A loudspeaker cover stands edge to edge on the sheet nose of a patrol robot, and two of these parts hold it there from behind. Both sheets are 2 mm thick. Taking the line where their outer faces meet as datum, the upper sheet is vertical, with a hole for an M5 screw 12 mm above the line. The lower one slopes back by 10.5° going down, with its hole 16 mm below. Screws go in from outside, and the inside can't be reached once the nose is on. The cover and what it carries weigh up to 1 kg, centred 110 mm above the line, with bumps of 3 g. Splashed by the road; 40 a year.

With no hand behind the sheet, the part has to bring its own threads. It is a short strip with one bend that lies flat on both sheets, with a self-clinching M5 nut behind each hole.

At 3 g each of the two carries 15 N. At the lower hole the lever is 126 mm, so 1.9 N m bends a section 9.6 mm wide and 3 mm thick: about 131 MPa. Mild steel S235 takes that, and it suits pressed-in nuts.

The strip is 16 mm wide, which leaves 4.8 mm on either side of the 6.4 mm nut holes. It reaches 20 mm above the line and 25 mm below. It is cut by laser and folded by 10.5° at a 3 mm radius. The nut holes are drilled in a jig after bending, because their spacing across the bend has to match two separate sheets. Powder coating keeps the rust off.

The model, in FreeCAD:

```python
"""Nose link."""

import math
import FreeCAD as App
import Part
from FreeCAD import Vector

CLINCH = {4: (5.4, 7.9, 2), 5: (6.4, 8.7, 2), 6: (8.7, 11, 4)}  # hole, body, height
SKIN = 2
DECK_T = 3
DECK_BEND = 3
NOSE_Y = -590
NOSE_TOP = 368
NOSE_KNEE = (-558, 196)
NOSE_SCREW_Z, COWL_SCREW_Z = 356, 380

# The nose leans back from the upright grille by this angle
LEAN = math.atan2(NOSE_KNEE[0] - NOSE_Y, NOSE_TOP - NOSE_KNEE[1])
NOSE = Vector(0, -math.cos(LEAN), -math.sin(LEAN))  # outward normals
GRILLE = Vector(0, -1, 0)


def drill(shape, spots, diameter, depth):
    """Holes from each spot, against the outward normal given with it."""
    for point, normal in spots:
        shape = shape.cut(Part.makeCylinder(diameter / 2, depth, point, normal * -1))
    return shape


def make_nose_link():
    """Joins the cowl (the loudspeaker cover) to the nose from behind. The line where their outer faces meet lies at y = -590, z = 368; -y is the front, z is up, and the strip is centred on x = 0."""
    x = -8
    front = NOSE_Y + SKIN
    top = COWL_SCREW_Z + 8
    bottom = NOSE_SCREW_Z - 13
    outer = DECK_BEND + DECK_T
    knee = NOSE_TOP + SKIN * math.tan(LEAN / 2)  # where the link's outer faces would meet
    centre = Vector(x, front + outer, knee + outer * math.tan(LEAN / 2))
    middle = Vector(0, -math.cos(LEAN / 2), -math.sin(LEAN / 2))

    top_out = Vector(x, front, top)
    top_in = Vector(x, front + DECK_T, top)
    bottom_out = Vector(x, front + (knee - bottom) * math.tan(LEAN), bottom)
    bottom_in = bottom_out - NOSE * DECK_T
    out_a, out_m, out_b = [centre + d * outer for d in (GRILLE, middle, NOSE)]
    in_a, in_m, in_b = [centre + d * DECK_BEND for d in (GRILLE, middle, NOSE)]

    profile = Part.Wire([
        Part.LineSegment(top_out, out_a).toShape(),
        Part.Arc(out_a, out_m, out_b).toShape(),
        Part.LineSegment(out_b, bottom_out).toShape(),
        Part.LineSegment(bottom_out, bottom_in).toShape(),
        Part.LineSegment(bottom_in, in_b).toShape(),
        Part.Arc(in_b, in_m, in_a).toShape(),
        Part.LineSegment(in_a, top_in).toShape(),
        Part.LineSegment(top_in, top_out).toShape(),
    ])
    link = Part.Face(profile).extrude(Vector(16, 0, 0))

    nose_z = NOSE_SCREW_Z - 4
    spots = [
        (Vector(0, NOSE_Y, COWL_SCREW_Z), GRILLE),
        (Vector(0, NOSE_Y + (NOSE_TOP - nose_z) * math.tan(LEAN), nose_z), NOSE),
    ]
    return drill(link, spots, CLINCH[5][0], SKIN + DECK_T + 1)


result = make_nose_link()
Part.show(result)
```
